This gear passes a servo motor's torque to the hollow input sleeve of a robot's waist reducer. Cables run through its middle in a fixed tube. Heights are from the sleeve's flange face, upward.

- Pinion: 24 teeth, module 2.5, 20°, at 160 mm centres, its teeth from −5 to +24 mm. Ratio 104 to 24.
- Sleeve: flange 140 mm across, six M8 threads on a 124 mm circle; the gear must centre on it.
- Upper bearing 100 × 125 × 13 mm: its turning inner ring sits from 27 to 40 mm.
- Tube: 80 mm outside, standing still relative to the bearings' housing.
- Room: radius 139 mm, from −9 to +30 mm; within radius 74 mm, the upper bearing's housing hangs down to +26 mm.
- Peak torque 240 N m, reversing; up to 690 rpm, in grease.
- 200 a year.

At 240 N m the teeth carry 240 / 0.13 = 1,850 N. With a face of 25 mm, root stress is 1,850 / (25 × 2.5 × 0.45) = 66 MPa. Flank pressure is the harder demand: 190 × 2.5 × √(1,850 / (25 × 60) × 5.33 / 4.33) = 585 MPa, reversing every cycle. So the gear is 16MnCr5, turned from hollow bar, hobbed and case-hardened. The bearing's seat and the recess are turned to size after hardening, which warps them by more than their fits allow.

The pinion's teeth overlap the face by 2 mm at each end, so height errors don't narrow the contact. Each tooth is thinned by 0.12 mm for play.

A 3 mm deep recess centres the gear on the sleeve's flange. Six counterbored holes sink the M8 heads below the upper face. The hub rises to a seat of 100.015 mm, a light press for the turning ring. The 84 mm bore clears the tube by 2 mm all round. Eight 25 mm holes lighten the web.

The model, in CadQuery:

```python
"""Centre gear. z = 0 is its lower face, 3 mm below the sleeve's flange face."""

from math import acos, cos, degrees, pi, radians, sin, tan
import cadquery as cq

CLEAR = {3: 3.4, 4: 4.5, 5: 5.5, 6: 6.6, 8: 9, 10: 11, 12: 13.5, 16: 17.5}
RING_PRESS = 0.015
LEAD_IN = 1
GEAR_MODULE = 2.5
WHEEL_TEETH = 104
BACKLASH = 0.12
GEAR_Z = 303
GEAR_W = 25
WAIST_BEARING = (100, 125, 13)
WAIST_BEARING_Z = 333
SLEEVE_FLANGE, SLEEVE_BORE, SLEEVE_PCD = 140, 84, 124


def polar(r, angle):
    return r * cos(radians(angle)), r * sin(radians(angle))


def gear_outline(teeth):
    """Involute teeth of 20 degrees, one on the x axis."""
    pitch_r = GEAR_MODULE * teeth / 2
    base_r, tip_r, root_r = pitch_r * cos(radians(20)), pitch_r + GEAR_MODULE, pitch_r - 1.25 * GEAR_MODULE
    roll = lambda r: tan(acos(base_r / r)) - acos(base_r / r)
    half = lambda r: degrees((pi * GEAR_MODULE / 2 - BACKLASH) / (2 * pitch_r) + roll(pitch_r) - roll(r))
    mid_r = (root_r + tip_r) / 2
    wheel = cq.Workplane("XY").moveTo(*polar(root_r, -half(root_r)))
    for k in range(teeth):
        a = 360 * k / teeth
        wheel = (
            wheel.threePointArc(polar(mid_r, a - half(mid_r)), polar(tip_r, a - half(tip_r)))
            .threePointArc(polar(tip_r, a), polar(tip_r, a + half(tip_r)))
            .threePointArc(polar(mid_r, a + half(mid_r)), polar(root_r, a + half(root_r)))
            .threePointArc(polar(root_r, a + 180 / teeth), polar(root_r, a + 360 / teeth - half(root_r)))
        )
    return wheel.close()


WHEEL_RECESS, WHEEL_HUB, WHEEL_SEAT = 3, WAIST_BEARING_Z - GEAR_Z, (WAIST_BEARING[0] + RING_PRESS) / 2
WHEEL_TOP = WHEEL_HUB + WAIST_BEARING[2]

# Shoulder and seat of the waist bearing
hub = (
    cq.Workplane("XY", origin=(0, 0, GEAR_W))
    .circle(WHEEL_SEAT + 4)
    .extrude(WHEEL_HUB - GEAR_W)
    .faces(">Z")
    .workplane()
    .circle(WHEEL_SEAT)
    .extrude(WHEEL_TOP - WHEEL_HUB)
    .faces(">Z")
    .edges()
    .chamfer(1)
)

# Seat of the sleeve's flange, with a lead-in
recess = (
    cq.Workplane("XZ")
    .polyline([
        (0, 0),
        (SLEEVE_FLANGE / 2 + LEAD_IN, 0),
        (SLEEVE_FLANGE / 2, LEAD_IN),
        (SLEEVE_FLANGE / 2, WHEEL_RECESS),
        (0, WHEEL_RECESS),
    ])
    .close()
    .revolve(360, (0, 0), (0, 1))
)

gear = (
    gear_outline(WHEEL_TEETH)
    .extrude(GEAR_W)
    .union(hub)
    .cut(cq.Workplane("XY").circle(SLEEVE_BORE / 2).extrude(WHEEL_TOP))
    .cut(recess)
)

# Sleeve screws and lightening holes
result = (
    gear.copyWorkplane(cq.Workplane("XY", origin=(0, 0, GEAR_W)))
    .polarArray(SLEEVE_PCD / 2, 30, 360, 6)
    .cboreHole(CLEAR[8], 14, 11)
    .copyWorkplane(cq.Workplane("XY", origin=(0, 0, GEAR_W)))
    .polarArray(198 / 2, 22.5, 360, 8)
    .hole(25)
)
```
